- Covers the left flank of a tracked carrier between its front cowl and its rear panel.
- Datum: out from the machine's middle plane, up from the ground, back from the front rib's middle.
- Its outside continues the cowl's: 700 out at 545 up, 680 at 825, 647 at 867.
- Length: the cowl's top band ends at 34 back, the rear panel begins at 1,741.
- Rib nuts, M6, at 508, 620 and 760 up; 58, 1,587 and 1,703 back.
- The frame rail's top is at 865 up, with M6 nuts 613 out; 75, 855 and 1,655 back. The deck sheet ends at 598 out.
- A dark window strip, 1,250 x 54, is fixed behind it, centred 845 back and 575 up.
- The track's side runs 645 out, up to 460 high.
- People lean on it. 20 a year.

The outside is given by the cowl, so the work lies in getting it from one sheet and keeping it stiff.

It is 2 mm DC01, laser-cut, with four parallel bends over the full 1,705 mm, then powder coated. Straight folds need only standard press-brake tools. The fold at 545 mm high turns just 11°, but with the bottom lip it stiffens the skirt against leaning. The window slot begins 15 mm above this fold and cuts the large face off from it over 1,220 mm. There only the strip behind ties the face's lower edge to the skirt, so it must be glued along both its long edges.

At the top, a 48 mm lip lies on the frame rail with three screw holes and stops 1 mm short of the deck. At the bottom, 445 up, a 24 mm lip turns inward. It removes the sharp edge, stiffens the skirt and still clears the track's side by 18 mm.

Nine 6.6 mm holes meet the rib nuts. The window slot is 1,220 x 30, so the strip behind overlaps it by 15 mm at the ends and 12 mm above and below.

CAD program (OpenSCAD, mm):

```openscad
/*
Left panel, at negative X: left as seen from the front.
X starts at the machine's middle plane and Z at the ground. Y runs back, and the front rib's middle lies at y = -155.
*/

$fn = 96;

CLEARANCE = 6.6;  // M6, ISO 273, medium

SHEET = 2;
FRAME_TOP = 865;
FRAME_REAR = 1580;
DECK = FRAME_TOP + SHEET;
RAIL_X = 590;
END_T = 6;
HALF_WIDTH = 700;
CREASE_Z = 545;
SHOULDER = [680, 825];
DECK_EDGE = 647;
DECK_HALF = 598;
SKIRT_Z = 445;
CHIN = [668, -560, 288];
COWL_REAR = -190;
PANEL_FRONT = -120;
PANEL_REAR = FRAME_REAR + END_T;
SIDE_SLIT_Y = [80, 1300];
SIDE_SLIT_Z = 575;
SIDE_SLIT_H = 30;
SIDE_SLIT_R = 3;
WINDOW_T = 3;
RIBS_Y = [-155, 1490];
RIB_HOLES_Y = [-58, 58];
RIB_HOLES_Z = [508, 620, 760];
RAIL_HOLES_X = 23;
RAIL_HOLES_Y = [-80, 700, 1500];

BEND_R = 2 * SHEET;  // outside; the inner radius is one thickness
BEND_STEPS = 24;

// The flank leans in above and below the crease.
function side_x(z) =
    let (end = z > CREASE_Z ? SHOULDER : [CHIN[0], CHIN[2]])
    HALF_WIDTH + (end[0] - HALF_WIDTH) * (z - CREASE_Z) / (end[1] - CREASE_Z);

flank_profile = [
    [side_x(SKIRT_Z) - 24, SKIRT_Z],
    [side_x(SKIRT_Z), SKIRT_Z],
    [HALF_WIDTH, CREASE_Z],
    SHOULDER,
    [DECK_EDGE, DECK],
    [DECK_HALF + 1, DECK]
];

function heading(p, i) = atan2(p[i + 1][1] - p[i][1], p[i + 1][0] - p[i][0]);
function left_of(a) = [-sin(a), cos(a)];
function reversed(p) = [for (i = [len(p) - 1 : -1 : 0]) p[i]];

// One side of the bent sheet, at a depth below the sharp-cornered profile.
function skin(p, depth) =
    let (last = len(p) - 1)
    [
        p[0] + depth * left_of(heading(p, 0)),
        for (i = [1 : last - 1])
            let (
                a = heading(p, i - 1),
                b = heading(p, i),
                setback = BEND_R * tan((b - a) / 2),
                centre = p[i] - setback * [cos(a), sin(a)] + BEND_R * left_of(a)
            )
            for (k = [0 : BEND_STEPS])
                centre - (BEND_R - depth) * left_of(a + (b - a) * k / BEND_STEPS),
        p[last] + depth * left_of(heading(p, last - 1))
    ];

// Places children on the flank, with their Z pointing out of it and their X along Y.
module flank_spot(y, z) {
    translate([side_x(z), y, z])
        rotate([0, -atan(side_x(z) - side_x(z + 1)), 0])
            rotate([90, 0, 90])
                children();
}

module folded(profile, front, rear) {
    translate([0, rear, 0])
        rotate([90, 0, 0])
            linear_extrude(rear - front)
                polygon(concat(skin(profile, 0), reversed(skin(profile, SHEET))));
}

module side_window() {
    translate([0, 0, -SHEET - WINDOW_T])
        linear_extrude(10)
            offset(r = SIDE_SLIT_R)
                square([SIDE_SLIT_Y[1] - SIDE_SLIT_Y[0] - 2 * SIDE_SLIT_R,
                        SIDE_SLIT_H - 2 * SIDE_SLIT_R], center = true);
}

// Clearance hole through the sheet, from the seat of the screw's head.
module clear() {
    translate([0, 0, -SHEET - 0.5])
        cylinder(d = CLEARANCE, h = SHEET + 1);
}

module right_panel() {
    difference() {
        folded(flank_profile, PANEL_FRONT, PANEL_REAR - 0.5);

        flank_spot((SIDE_SLIT_Y[0] + SIDE_SLIT_Y[1]) / 2, SIDE_SLIT_Z)
            side_window();

        for (rib = RIBS_Y, y = RIB_HOLES_Y, z = RIB_HOLES_Z)
            if (rib + y > COWL_REAR)
                flank_spot(rib + y, z)
                    clear();

        for (y = RAIL_HOLES_Y)
            translate([RAIL_X + RAIL_HOLES_X, y, DECK])
                clear();
    }
}

mirror([1, 0, 0])
    right_panel();
```
